Task: a cap that leads a motor's power cable out of its housing and grips it. We build 400 a year, in small batches.

It stands on the housing's flat top, 44 wide. Take the midpoint between its two M3 threads, which are 19 apart across the motor, as zero; forward is toward the shaft end. Three phase wires rise through an 8 mm hole centred 2.5 behind zero, lined with a grommet of 6.2 bore. They join a round lead, 7.5 across, which must leave forward, close along the top.

A soft bush, 9.5 outside and 4 long, goes round the lead. Squeeze it by about 0.8 to hold the lead and seal it. The cap is set down from above after the wires are in place. Another cap starts 34.5 behind zero, and there is 20 of height. The housing reaches about 93 °C, and floors nearby are scrubbed wet.

The inside has a wire room, a bush pocket and two arches, all open downward. Sintered PA12 gives that without a tool, which suits 400 a year.

The cap is 27 wide, 17 long and 10 high. At the front, two 1.2 ribs stand either side of the bush and stop it sliding along the lead. The pocket between them is 8.7 high for a 9.5 bush, so tightening the screws squeezes it by 0.8. The arches in the ribs are 7.7 wide and pass the lead freely.

Behind them, a room 9 wide and 8.5 high covers the grommet's bore and lets the wires turn forward.

The squeezed bush grips the lead, but alone it would not seal it. The pocket's section is 73.0 mm² and the round bush with its lead fills only 70.9, so about 1 mm² would stay open at each lower corner, and the cap's foot would lie dry on the housing. Water from the floor could reach the grommet. So a 2 mm bead of neutral-cure silicone goes on the housing, round the room inside the two screws and across under the bush. It is laid before the lead is pressed down in its bush. Across the pocket it holds 30 mm³, and the two corners take only 8. The two M3 threads lie outside that bead and run right through the housing's wall, so the screws' threads are coated with the same silicone. The screws are tightened while it is wet, so that the foot still comes down on the housing and the bush gets its full squeeze. Silicone cures from its edges at 2 to 3 mm a day, so the motor must stay dry for the first two days. Whoever lifts the cap later must clean off the old silicone and lay it anew.

Counterbores of 6.2 sink the M3 pan heads. The width of 27 leaves 0.9 of wall beside them, about the least that sinters soundly; only the chamfered rim is thinner. The top edges have a 0.6 chamfer, so nothing snags.

The part in CadQuery (millimetres):

```python
"""Power outlet.

The origin is the middle of the front wall's foot, 9.5 forward of the zero between the threads; Y points back and Z up.
In POWER_CAP, start, end and screws_at are places along the motor, rising forward; screws_at is that zero."""

import cadquery as cq

CLEAR = {3: 3.4, 4: 4.5, 5: 5.5, 6: 6.6}
CAP_H, CAP_ROOF, CAP_SINK_D, CAP_SINK = 10, 1.5, 6.2, 2.5
BUSH_WALL, BUSH_L, BUSH_SQUEEZE, CAP_RIB = 1, 4, 0.8, 1.2  # each lead lies in a rubber bush between two ribs, and its cap squeezes it onto the frame
CAP_WALL = BUSH_L + 2 * CAP_RIB
POWER_CAP = dict(w=27, start=-197, end=-180, screws=19, screws_at=-189.5, room=9, corner=1.5, lead=7.5, leads_at=[0])


def cap_screws(cap):
    return (-cap["screws"] / 2, cap["screws"] / 2)


def lead_height(cap):
    """From the top flat to the middle of a lead in its squeezed bush."""
    return cap["lead"] / 2 + BUSH_WALL - BUSH_SQUEEZE / 2


def cap_arches(cap, y, width, height):
    """An arch over each lead, open toward the frame."""
    return (
        cq.Workplane("XZ", origin=(0, y, 0))
        .pushPoints([(x, 0) for x in cap["leads_at"]])
        .slot2D(2 * height, width, 90)
    )


cap = POWER_CAP

length, screws_y = cap["end"] - cap["start"], cap["end"] - cap["screws_at"]
body = (
    cq.Workplane("XY")
    .box(cap["w"], length, CAP_H, centered=(True, False, False))
    .edges("|Z and >Y").chamfer(cap["corner"])
    .edges("|Z and <Y").fillet(1.5)
    .faces(">Z").edges().chamfer(0.6)
)
room = (
    cq.Workplane("XY", origin=(0, CAP_WALL, 0))
    .box(cap["room"], length - CAP_WALL - CAP_ROOF, CAP_H - CAP_ROOF, centered=(True, False, False))
)
body = body.cut(room)
body = body.cut(cap_arches(cap, 0, cap["lead"] + 0.2, lead_height(cap) + cap["lead"] / 2 + 0.1).extrude(-CAP_WALL))
# The round bush leaves this pocket's lower corners open; a bead of silicone, laid on the housing under bush and foot, fills them
body = body.cut(cap_arches(cap, CAP_RIB, cap["lead"] + 2 * BUSH_WALL, 2 * lead_height(cap)).extrude(-BUSH_L))
body = (
    body.faces(">Z").workplane(origin=(0, 0, CAP_H))
    .pushPoints([(x, screws_y) for x in cap_screws(cap)])
    .cboreHole(CLEAR[3], CAP_SINK_D, CAP_SINK)
)

result = body
```
